The battery of an inspection rover must stay put in hard landings, yet a dealer should be able to swap it with one spanner.

- Datum: the floor's upper face below the pack's centre; x across, y along.
- Pack: 78 x 44 x 44 mm (x, y, z), 310 g, in a soft sleeve.
- It rests on foam pads, 5 mm thick, with equal pads on top. Each should be squeezed by 1.6 mm.
- The floor has M3 studs at x ±51.5, y ±10, standing 8 mm high.
- Room: 58 mm up to the lid, 30 mm each way along y, 70 mm each way along x.
- The pack pushes with up to 32 N in any direction.
- No sharp edge may face the pack.
- 150 a year, one in each rover.

One bent sheet can hold the pack in every direction. I laser-cut it from 2.28 mm 5052-H32, bend it to a hat that stands over the pack with its feet on the studs, and tumble it to take off the sharp edges.

The inside height decides the grip. At 50.8 mm it leaves 3.4 mm for each 5 mm pad, so both are squeezed by 1.6 mm once the feet are down. The legs stand 79 mm apart, half a millimetre clear of the pack on either side.

Friction alone should not hold it along y, so the top has two tabs bent down before and behind the pack, 45 mm apart. They are 52 mm long and overlap the pack by about 14 mm. They are bent first, before the legs.

Four 3.4 mm holes in the feet drop over the studs, so four nuts free the battery.

The model, in CadQuery:

```python
"""Battery strap."""

import cadquery as cq

CLEAR = {2: 2.4, 3: 3.4, 4: 4.5}
CELL_D = 22
PACK_L = 78
PACK_H = 2 * CELL_D
PAD = (20, 36, 5)
PAD_SQUEEZE = 1.6
STRAP_T, STRAP_R, STRAP_ROOT = 2.28, 2.5, 2  # sheet, bend radius, radius at the roots of the tabs
STRAP = (PACK_L + 1, PACK_H + 2 * (PAD[2] - PAD_SQUEEZE), 14, PAD[1], STRAP_T, STRAP_R)  # width inside, height inside, foot, breadth
STRAP_TABS = (PACK_H + 1, 20, 52)  # width between them, height, length
STRAP_HOLES = [(i * 51.5, j * 10) for i in (-1, 1) for j in (-1, 1)]


def hat(width, height, foot, breadth, sheet, radius):
    """A strip bent to a hat, lying on its crown; the feet's far faces are height above the crown's inner face."""
    inner, outer = width / 2, width / 2 + sheet
    end = outer + foot
    top = height + sheet
    return (
        cq.Workplane("XZ")
        .polyline([
            (-end, top), (-inner, top), (-inner, sheet), (inner, sheet), (inner, top), (end, top),
            (end, height), (outer, height), (outer, 0), (-outer, 0), (-outer, height), (-end, height),
        ])
        .close()
        .extrude(breadth / 2, both=True)
        # inside of the bends, then outside
        .edges("|Y").edges("(<<Z[-2] or >>Z[-2]) exc (<X or >X)").fillet(radius)
        .edges("|Y").edges("(<Z or >Z) exc (<X or >X)").fillet(radius + sheet)
    )


inner, outer, top = STRAP_TABS[0] / 2, STRAP_TABS[0] / 2 + STRAP_T, STRAP_TABS[1]

# tabs before and behind the pack
tabs = (
    cq.Workplane("YZ")
    .polyline([
        (-outer, top), (-outer, 0), (outer, 0), (outer, top),
        (inner, top), (inner, STRAP_T), (-inner, STRAP_T), (-inner, top),
    ])
    .close()
    .extrude(STRAP_TABS[2] / 2, both=True)
    .edges("|X").edges("<<Z[-2]").fillet(STRAP_R)
    .edges("|X").edges("<Z").fillet(STRAP_R + STRAP_T)
)

strap = (
    hat(*STRAP)
    .union(tabs)
    .edges("|Z").edges("<Z").fillet(STRAP_ROOT)  # roots of the tabs
    .faces(">Z").workplane(origin=(0, 0, 0))
    .pushPoints(STRAP_HOLES)
    .hole(CLEAR[3])
)

result = strap
```
